- Shell of the box for a robot's drive electronics, under its tail. Flat 1.5 mm side walls close it to 180 mm width; a lid closes the rear.
- Datum: foot of the front wall, at mid-width; heights from there.
- A steel hanger ahead of the front wall has M5 threads 47 mm to each side, at 90 and 135 mm height. It lies against the wall, 114 mm wide, from 77 mm height up; its window is 68 mm wide and reaches from 92 to 156 mm height.
- Two frame tubes pass over the front wall at 180 mm height and rise rearward at 35°.
- On the front wall, inside: a motor controller, 120 x 56 x 38 mm, at 42 mm height with M4 screws 66 mm to each side; a contactor at 112 mm height, with M4 screws 24 mm to each side.
- Cables enter through 20 mm grommets in the front wall, 72 mm to each side at 100 mm height.
- The controller gives off heat. Dust and grit fall from above.
- One a year.

Technicians must reach the modules from behind, so the box opens there. Its rear face slopes at 60°: the floor is 160 mm long and the top only about 59 mm. The opening between the lips is 150 mm long, and the modules go in through it. At 175 mm high, the box stays just under the tubes.

One strip of 1.5 mm 5052, 177 mm wide, makes top, front, floor and two 26 mm lips. Laser cutting and folding need no tool, and the flat side walls are welded on.

Most heat leaves through the closed box's sheet: with the air inside 20 K warmer, 0.15 m² at about 5 W/m²K passes 15 W. Draught takes about 3 W more. Five slots of 100 x 4 mm in the floor let air in. Seven short slots at 145 mm height in the front wall let it out under the tail, where grit can't fall in. Fine dust still can.

Modules and lid are held by M4 clinch nuts in 5.4 mm holes. The hanger's screws pass through 5.5 mm holes from inside.

The model, in build123d:

```python
"""Wedge tub."""

import math
from build123d import *

HANGER_HOLES = [(y, z) for y in (-47, 47) for z in (395, 440)]
SHEET_T = 1.5
CLINCH_D = 5.4
GROMMET_D = 20
WEDGE_AT, WEDGE_L, WEDGE_H, WEDGE_W, WEDGE_SLOPE, WEDGE_LIP, WEDGE_NUT_Y = (748, 305), 160, 175, 180, 60, 26, 72
WEDGE_GROMMET = [(-72, 100), (72, 100)]
WEDGE_VENT_Z = 145
EAR_HOLE = 6
CONTROLLER, CONTACTOR, CONTROLLER_Z, CONTACTOR_Z = (120, 56, 38), (36, 36, 44), 42, 112
X, Y, Z = Vector(1, 0, 0), Vector(0, 1, 0), Vector(0, 0, 1)
CUT = Mode.SUBTRACT


def sin(a):
    return math.sin(math.radians(a))


def cos(a):
    return math.cos(math.radians(a))


def tan(a):
    return math.tan(math.radians(a))


def at(point, z=Z, x=None):
    """A place: its origin, and where its z and x point."""
    z = Vector(z).normalized()
    x = Vector(x) if x is not None else X if abs(z.X) < 0.95 else Y
    return Plane(origin=Vector(point), x_dir=x - z * x.dot(z), z_dir=z).location


def ears(module, x=0, y=0, turn=0):
    """The two screw holes of a module that stands at x, y."""
    return [(x + s * (module[0] / 2 + EAR_HOLE) * cos(turn), y + s * (module[0] / 2 + EAR_HOLE) * sin(turn)) for s in (-1, 1)]


WEDGE_FACE = WEDGE_H / sin(WEDGE_SLOPE)
WEDGE_LID = at((WEDGE_L, 0, 0), (sin(WEDGE_SLOPE), 0, cos(WEDGE_SLOPE)), (-cos(WEDGE_SLOPE), 0, sin(WEDGE_SLOPE)))
WEDGE_NUTS = [(s, y) for s in (WEDGE_LIP - 8, WEDGE_FACE - WEDGE_LIP + 10) for y in (-WEDGE_NUT_Y, WEDGE_NUT_Y)]
WEDGE_MODULE_NUTS = ears(CONTROLLER, 0, CONTROLLER_Z) + ears(CONTACTOR, 0, CONTACTOR_Z)


def rounded_edges(corners, closed=True):
    """Lines and arcs through corners (x, y) or (x, y, radius)."""
    ends = []
    for k, corner in enumerate(corners):
        p = Vector(corner[:2])
        if len(corner) < 3 or not corner[2]:
            ends.append((p, None, p))
            continue
        a, b = ((Vector(corners[j % len(corners)][:2]) - p).normalized() for j in (k - 1, k + 1))
        half = a.get_angle(b) / 2
        ends.append((p + a * (corner[2] / tan(half)), p + (a + b).normalized() * (corner[2] / sin(half) - corner[2]), p + b * (corner[2] / tan(half))))
    edges = []
    for k, (start, middle, end) in enumerate(ends):
        if middle is not None:
            edges.append(Edge.make_three_point_arc(start, middle, end))
        following = ends[(k + 1) % len(ends)][0]
        if (closed or k < len(ends) - 1) and (following - end).length > 1e-6:
            edges.append(Edge.make_line(end, following))
    return edges


def outline(*corners):
    """A face within corners (x, y) or (x, y, radius)."""
    area = sum(a[0] * b[1] - a[1] * b[0] for a, b in zip(corners, corners[1:] + corners[:1]))
    return Face(Wire(rounded_edges(corners if area > 0 else corners[::-1])))


def faces_of_sheet(path, t, r):
    """The corners of both faces of a sheet that is bent along path with the inside radius r; its thickness lies to the left."""
    ways = [(Vector(b) - Vector(a)).normalized() for a, b in zip(path, path[1:])]
    near, far = [], []
    for p, a, b in zip(path, ways[:1] + ways, ways + ways[-1:]):
        turn = a.cross(b).Z
        q = Vector(p) + Z.cross(a + b) * (t / (1 + a.dot(b)))
        near.append((*p, 0 if abs(turn) < 1e-9 else r + t * (turn > 0)))
        far.append((q.X, q.Y, 0 if abs(turn) < 1e-9 else r + t * (turn < 0)))
    return near, far


def folded(path, t, r=None):
    """The section of that sheet."""
    near, far = faces_of_sheet(path, t, r or t)
    return outline(*near, *far[::-1])


def drill(d, depth, places):
    """Holes in the piece at hand, each from its place down that place's z."""
    with Locations(*places):
        Cylinder(d / 2, depth, align=(Align.CENTER, Align.CENTER, Align.MAX), mode=CUT)


WEDGE_PATH = [(WEDGE_L - s * cos(WEDGE_SLOPE), s * sin(WEDGE_SLOPE)) for s in (WEDGE_FACE - WEDGE_LIP, WEDGE_FACE, 0, WEDGE_LIP)]
WEDGE_PATH[2:2] = [(0, WEDGE_H), (0, 0)]

with BuildPart() as tub:
    with BuildSketch(Plane.XZ):
        add(folded(WEDGE_PATH, SHEET_T))
    extrude(amount=WEDGE_W / 2 - SHEET_T, both=True)
    drill(CLINCH_D, SHEET_T, [WEDGE_LID * Pos(*p) for p in WEDGE_NUTS] + [at((0, *p), -X) for p in WEDGE_MODULE_NUTS])
    drill(5.5, SHEET_T, [at((0, y, z - WEDGE_AT[1]), -X) for y, z in HANGER_HOLES])
    drill(GROMMET_D, SHEET_T, [at((0, *p), -X) for p in WEDGE_GROMMET])
    with BuildSketch():  # air comes in through the floor and leaves under the tail, where grit can't fall in
        with Locations((WEDGE_L / 2, 0)), GridLocations(14, 0, 5, 1):
            SlotOverall(100, 4, rotation=90)
    extrude(amount=SHEET_T, mode=CUT)
    with BuildSketch(Plane.YZ):
        with Locations((0, WEDGE_VENT_Z)), GridLocations(9, 0, 7, 1):
            SlotOverall(18, 4, rotation=90)
    extrude(amount=SHEET_T, mode=CUT)

result = tub.part
```
